A washer's lid, 1,130 x 556 mm of 1.2 mm sheet, is held open by a stay at its left end only, and this part must keep it from bending and twisting when someone presses its front edge with 100 N. It lies under the lid along the centre line and carries the stay's lug, whose seat is 29 mm long and 48 mm wide, centred 524 mm to the left of the middle; there the stay thrusts with up to 345 N. Below the closed lid it has to clear the tank's ends, 1,095.6 mm apart, a spout 26 mm under the panel and, at the right end, a pump unit that rises to 7 mm under the panel from 43 mm behind the centre line. Its weight is lifted by hand with the lid, cleaner drips from it, and 3,000 are made a year.

The stay holds one end, so a push elsewhere on the edge twists the lid. A hat section welded to the panel forms a closed tube with it, and a closed tube resists twist far better than an open rib.

It is 1.2 mm DC01, laser-cut and bent. The web is 60 mm wide, with 55 mm of it flat to seat the 48 mm lug. The section is 14 mm deep, which leaves 12 mm to the spout, and its sides stand 30 mm from the centre line, 13 mm clear of the pump unit. Of the two thin brims, 15 mm wide for spot welds, only the rear one reaches over that unit.

At 1,080 mm it is long enough to back the whole lug, whose outer edge lies 1.5 mm from the end, and still clears each tank wall by 7.8 mm. It weighs 1.1 kg, which adds about 5.5 N at the lid's front edge.

The model, in CadQuery:

```python
"""Lid stiffener."""

import cadquery as cq

THIN = 1.2
RIB_L, RIB_W, RIB_H, RIB_BRIM = 1080, 60, 14, 15


def channel(width, depth, t=THIN, brim=0):
    """Hat section that stands on its web, by its outside sizes."""
    x, edge = width / 2, width / 2 + brim
    return (
        cq.Workplane("YZ")
        .moveTo(0, 0)
        .lineTo(x - 2 * t, 0)
        .tangentArcPoint((2 * t, 2 * t))
        .lineTo(x, depth - 2 * t)
        .tangentArcPoint((t, t))
        .lineTo(edge, depth - t)
        .lineTo(edge, depth)
        .lineTo(x + t, depth)
        .tangentArcPoint((-2 * t, -2 * t))
        .lineTo(x - t, 2 * t)
        .tangentArcPoint((-t, -t))
        .lineTo(0, t)
        .mirrorY()
    )


rib = channel(RIB_W, RIB_H, brim=RIB_BRIM).extrude(RIB_L / 2, both=True).clean()

result = rib
```
